- Carries one wheel of a rubber-track robot, from one side only. The wheel turns and the axle stands still.
- Datum: the carrier's outer face. The carrier is aluminium, 20 mm thick at the least, tapped M16 right through; nothing may stand out behind it.
- The wheel is 100 mm wide and its middle lies 75 mm from the datum. A 6003 bearing (17 × 35 × 10) sits flush in each end, with a loose spacer tube between the inner rings.
- The inner rings must be clamped, and the wheel must come off while the axle stays in its carrier.
- Worst load: 1,500 N across the axle at the wheel's middle.
- Wet soil. 120 a year.

The load makes 1,500 × 75 = 112 N m at the carrier. The M16 stud's 13 mm relief would see over 500 MPa if it took that alone. A 30 mm hexagon therefore seats on the carrier. Tightened to 160 N m, the seat is estimated to stay shut to about 150 N m, which is still to be tested.

The axle is turned from hexagon bar in 42CrMo4 and zinc-plated. The hexagon is 14 mm long for a spanner. A 22 mm neck follows and ends 25 mm out, where its shoulder meets the bearing's inner ring only.

The 17 mm journal carries both bearings. At its shoulder, 1,500 × 50 / 482 = 155 MPa. It stops 1 mm short of the wheel's outer face, so that washer and M12 nut clamp the rings and not the axle's end.

The stud is 18 mm long and stays inside the 20 mm carrier.

The model, in OpenSCAD:

```openscad
// Stub axle. It serves road wheels, rollers and idlers. The M16 stud is tightened to 160 N m and seats on the hexagon; the wheel's nut is M12.

$fn = 96;

eps = 0.01;
LEAD = 0.5;  // lead-in chamfer
HULL_HALF = 186;
TRACK_X = 290;
WHEEL_W = 100;
WHEEL_BEARING = [17, 35, 10];  // 6003
CRANK_T = 20;
BUSH = [25, 18.5, 28, 1.5];
PIN_FLANGE = 7.4;
END_PLAY = 0.1;
PIVOT_RELIEF = [13, 4];
CRANK_INNER = PIN_FLANGE + END_PLAY + BUSH[3];  // from the hull's wall
CRANK_X = HULL_HALF + CRANK_INNER + CRANK_T / 2;
AXLE_X = CRANK_X + CRANK_T / 2;
AXLE_THREAD = 16;
AXLE_HEX = 30;
AXLE_HEX_L = 14;
AXLE_NECK = 22;
AXLE_STUD = 18;
AXLE_TIP = 21;
AXLE_RELIEF = [9.6, 3];  // diameter, width
AXLE_SHOULDER = TRACK_X - WHEEL_W / 2 - AXLE_X;

AXLE_END = AXLE_SHOULDER + WHEEL_W - 1;
RELIEF_R = AXLE_RELIEF[0] / 2;
RELIEF_W = AXLE_RELIEF[1];
STUD_RELIEF_R = PIVOT_RELIEF[0] / 2;
STUD_RELIEF_W = PIVOT_RELIEF[1];
AXLE_CORNER = AXLE_HEX * 7 / 12;
AXLE_BEVEL = AXLE_HEX / 20;
STUD_CHAMFER = AXLE_THREAD / 10;
TIP_R = 6;
TIP_CHAMFER = 1.2;

// The half section of the turned piece: radius, z
AXLE_PROFILE = [
    [0, -AXLE_STUD],
    [AXLE_THREAD / 2 - STUD_CHAMFER, -AXLE_STUD],
    [AXLE_THREAD / 2, -AXLE_STUD + STUD_CHAMFER],
    [AXLE_THREAD / 2, -STUD_RELIEF_W],
    [STUD_RELIEF_R, -STUD_RELIEF_W],
    [STUD_RELIEF_R, 0],
    [AXLE_HEX / 2, 0],
    [AXLE_CORNER, AXLE_BEVEL],
    [AXLE_CORNER, AXLE_HEX_L - AXLE_BEVEL],
    [AXLE_HEX / 2, AXLE_HEX_L],
    [AXLE_NECK / 2, AXLE_HEX_L],
    [AXLE_NECK / 2, AXLE_SHOULDER],
    [WHEEL_BEARING[0] / 2, AXLE_SHOULDER],
    [WHEEL_BEARING[0] / 2, AXLE_END - LEAD],
    [WHEEL_BEARING[0] / 2 - LEAD, AXLE_END],
    [RELIEF_R, AXLE_END],
    [RELIEF_R, AXLE_END + RELIEF_W],
    [TIP_R, AXLE_END + RELIEF_W],
    [TIP_R, AXLE_END + AXLE_TIP - TIP_CHAMFER],
    [TIP_R - TIP_CHAMFER, AXLE_END + AXLE_TIP],
    [0, AXLE_END + AXLE_TIP]
];

module hexagon(across_flats) {
    circle(r = across_flats / 2 / cos(30), $fn = 6);
}

intersection() {
    rotate_extrude() polygon(AXLE_PROFILE);
    linear_extrude(2 * (AXLE_END + AXLE_TIP + eps), center = true) hexagon(AXLE_HEX);
}
```
